A polishing machine stands on a pedestal whose front and rear plates spread out toward the floor. Along each spreading edge the plate needs a side to its leg. Positions are from the pedestal's middle and from the floor.
- Face plate: 6 thick. Its edge rises from (290, 12) to (290, 100), then leans in to (165, 450), where the pedestal's side wall begins.
- Foot: a flat bar with its top at 12, reaching 58 behind the face plate.
- Load: a quarter of 450 kg, and a quarter of a 200 N push, front to rear.
- Welded and painted with the rest.
- The same part should serve left and right, front and rear: 160 a year.

The plate is stiff in its own plane but would flex from front to rear, so its edge gets a return. One strip follows the edge with a single bend of about 20°: 88 up, then 372 along the slope. The outer face lies flush with the plate's edge and with the wall above.

The strip is 3 mm S235 and 90 deep. Front to rear, its section has 3 × 90²/6 = 4,050 mm³. A 50 N share of the push over 438 mm of leg gives 22 N m, or about 5 MPa, even without help from the face plate. Its end stands on all 58 mm of the foot bar behind the plate.

It is laser-cut and folded once. The profile is the same through the whole depth, so turning the piece back to front makes a left one into a right one.

CAD program (CadQuery, mm):

```python
"""Flare."""

import math
import cadquery as cq

BOX_SHEET = 3
PEDESTAL_HALF = 165
FOOT_BAR = (70, 12)
OPEN_WAIST = 450
OPEN_FLARE = 290
OPEN_TOE = 100
LEG_DEPTH = 90

OPEN_FLANK = [(OPEN_FLARE, FOOT_BAR[1]), (OPEN_FLARE, OPEN_TOE), (PEDESTAL_HALF, OPEN_WAIST)]

# the inside face of the bent sheet, one thickness in from the flank
bend = math.atan2(OPEN_FLARE - PEDESTAL_HALF, OPEN_WAIST - OPEN_TOE)
inner = [
    (OPEN_FLARE - BOX_SHEET, FOOT_BAR[1]),
    (OPEN_FLARE - BOX_SHEET, OPEN_TOE - BOX_SHEET * math.tan(bend / 2)),
    (PEDESTAL_HALF - BOX_SHEET * math.cos(bend), OPEN_WAIST - BOX_SHEET * math.sin(bend)),
]

# inside radius of one thickness, outside radius of two
result = (
    cq.Workplane("XY", origin=(0, 0, -LEG_DEPTH / 2))
    .polyline(OPEN_FLANK + inner[::-1])
    .close()
    .extrude(LEG_DEPTH)
    .edges(cq.selectors.NearestToPointSelector((*OPEN_FLANK[1], 0)))
    .fillet(2 * BOX_SHEET)
    .edges(cq.selectors.NearestToPointSelector((*inner[1], 0)))
    .fillet(BOX_SHEET)
)
```
